- Carries a monitor's electronics, earths them and links the stand to the display. Datum: centre of its rear face; y up, z toward the display, mm.
- Stand: M4 threads, 100 x 100; 3.7 N m. Housing pegs: 4 mm, (0, ±40).
- Display: flat at z = 39, M4 studs at (±150, ±40).
- Boards, undersides at z = 8, M3 screws: supply at (-92, 14), holes 69.9 x 44.5; main board at (68, -36), holes 110 x 70.
- Underneath, at y = -80: mains inlet, cut-out 27.5 x 20 at x = -92, z = 19, M3 screws 40 apart; HDMI sockets at x = 54 and 78, z = 13.
- On top: leads in 22 mm grommets at x = 68 and 110, z = 20.
- Earth screw M4 at (-124, -32).
- Cooled by rising air; air holes underneath 3 mm at most.
- 100,000 yearly, no welding.

One folded box of 1 mm galvanised steel, DX51D, does all three jobs: it conducts, it shields and it needs no welding. The floor is 280 x 160 mm with walls 39 mm deep. The two side walls turn outward into feet 18 mm wide, which lie on the display with 4.3 mm holes for its studs.

The stand's 3.7 N m reaches studs 80 mm apart as 23 N each. That bends a foot 10.5 mm from its wall: over a strip about 31 mm wide, some 47 N/mm2.

The sheet is too thin to tap, so 5.4 mm holes take clinch nuts for the mount and the earth screw, and 4.2 mm holes take standoffs and the inlet's nuts. Two more of 4.2 mm fit the housing's pegs.

Air enters through 44 holes of 3 mm in the lower wall and leaves through 4 mm holes in the upper wall and the floor.

Open corners let a progressive die bend the feet first, then raise the walls.

CAD program (CadQuery, mm):

```python
"""Chassis."""

import cadquery as cq

VESA = 100
CHASSIS_PEGS = [(0, -40), (0, 40)]
CORNER_GAP = 3  # flanges end so far short of each other's bends
CHASSIS_W, CHASSIS_H, CHASSIS_DEPTH, CHASSIS_T, CHASSIS_FOOT = 280, 160, 39, 1, 18
STUD_X = 150
STUD_Y = 40
STUD_HOLE = 4.3
SUPPLY_AT = (-92, 14)
SUPPLY_HOLES = (69.9, 44.5)
MAIN_AT = (68, -36)
MAIN_HOLES = (110, 70)
HDMI_XS, HDMI_Z, HDMI_WINDOW = (54, 78), 13, (17, 8, 1)  # for HDMI type A sockets, which stand through the wall
INLET_X, INLET_Z, INLET_CUT, INLET_SCREWS = -92, 19, (27.5, 20, 1), 40  # IEC 60320 C14
EARTH_AT = (-124, -32)
LEAD_XS = (MAIN_AT[0], 110)
LEAD_Z = 20
RIBBON_HOLE_D = 22
AIR_D, AIR_PITCH, LOW_AIR_D, LOW_AIR_PITCH, CLINCH_D, STANDOFF_D = 4, 10, 3, 7, 5.4, 4.2


def grid(at, pitch, count=(2, 2)):
    return [
        (at[0] + pitch[0] * (i - (count[0] - 1) / 2), at[1] + pitch[1] * (j - (count[1] - 1) / 2))
        for i in range(count[0])
        for j in range(count[1])
    ]


def trough(w, h, t, length):
    """A U of sheet, w x h outside."""
    centered = (True, True, False)
    inside = (
        cq.Workplane("XY", origin=(0, 0, t))
        .box(w - 2 * t, length, h, centered=centered)
        .edges("|Y and <Z")
        .fillet(t)
    )
    return (
        cq.Workplane("XY")
        .box(w, length, h, centered=centered)
        .edges("|Y and <Z")
        .fillet(2 * t)
        .cut(inside)
    )


def flange_length(w, t):
    return w - 4 * t - 2 * CORNER_GAP


STUDS = grid((0, 0), (2 * STUD_X, 2 * STUD_Y))
SUPPLY_POSTS, MAIN_POSTS, VESA_HOLES = grid(SUPPLY_AT, SUPPLY_HOLES), grid(MAIN_AT, MAIN_HOLES), grid((0, 0), (VESA, VESA))
FLOOR_AIR = grid((-100, 58), (AIR_PITCH, AIR_PITCH), (7, 3)) + grid((100, 43), (AIR_PITCH, AIR_PITCH), (7, 6))
TOP_AIR = grid((-60, 20), (AIR_PITCH, AIR_PITCH), (14, 3))
LOW_AIR = grid((-15, 20), (LOW_AIR_PITCH, LOW_AIR_PITCH), (11, 4))
FLOOR_HOLES = [(CLINCH_D, VESA_HOLES + [EARTH_AT]), (STANDOFF_D, SUPPLY_POSTS + MAIN_POSTS + CHASSIS_PEGS), (AIR_D, FLOOR_AIR)]
WALL_OPENINGS = {  # round holes and windows of the lower and the upper wall
    -1: ([(LOW_AIR_D, LOW_AIR), (STANDOFF_D, grid((INLET_X, INLET_Z), (INLET_SCREWS, 0), (2, 1)))],
         [(INLET_CUT, [(INLET_X, INLET_Z)]), (HDMI_WINDOW, [(x, HDMI_Z) for x in HDMI_XS])]),
    1: ([(AIR_D, TOP_AIR), (RIBBON_HOLE_D, [(x, LEAD_Z) for x in LEAD_XS])], [])}

t = CHASSIS_T
toe = CHASSIS_W / 2 + CHASSIS_FOOT
wall = CHASSIS_W / 2 - t  # inner face of the end walls
length = flange_length(CHASSIS_H, t)

# end walls with feet turned outwards
feet = (
    cq.Workplane("XY", origin=(0, 0, CHASSIS_DEPTH - t))
    .pushPoints([(-(wall + toe) / 2, 0), ((wall + toe) / 2, 0)])
    .box(toe - wall, length, t, centered=(True, True, False))
)
chassis = trough(CHASSIS_W, CHASSIS_DEPTH, t, length).union(feet)
chassis = (
    chassis.edges("|Y")
    .filter(
        lambda e: abs(e.Center().z - (CHASSIS_DEPTH - t)) < t / 4
        and abs(e.Center().x) < toe - t
    )
    .fillet(t)
)
chassis = (
    chassis.edges("|Y and >Z")
    .filter(lambda e: abs(e.Center().x) < CHASSIS_W / 2)
    .fillet(2 * t)
)

# lower and upper wall
chassis = chassis.union(
    trough(CHASSIS_H, CHASSIS_DEPTH, t, flange_length(CHASSIS_W, t)).rotate((0, 0, 0), (0, 0, 1), 90)
)

for d, places in FLOOR_HOLES:
    chassis = chassis.cut(cq.Workplane("XY").pushPoints(places).circle(d / 2).extrude(t))

chassis = chassis.cut(
    cq.Workplane("XY", origin=(0, 0, CHASSIS_DEPTH)).pushPoints(STUDS).circle(STUD_HOLE / 2).extrude(-t)
)

for side, (holes, windows) in WALL_OPENINGS.items():
    outside = cq.Workplane("XZ", origin=(0, side * CHASSIS_H / 2, 0))
    for d, places in holes:
        chassis = chassis.cut(outside.pushPoints(places).circle(d / 2).extrude(side * t))
    for (w, h, r), places in windows:
        chassis = chassis.cut(
            outside.pushPoints(places).rect(w, h).extrude(side * t).edges("|Y").fillet(r)
        )

result = chassis
```
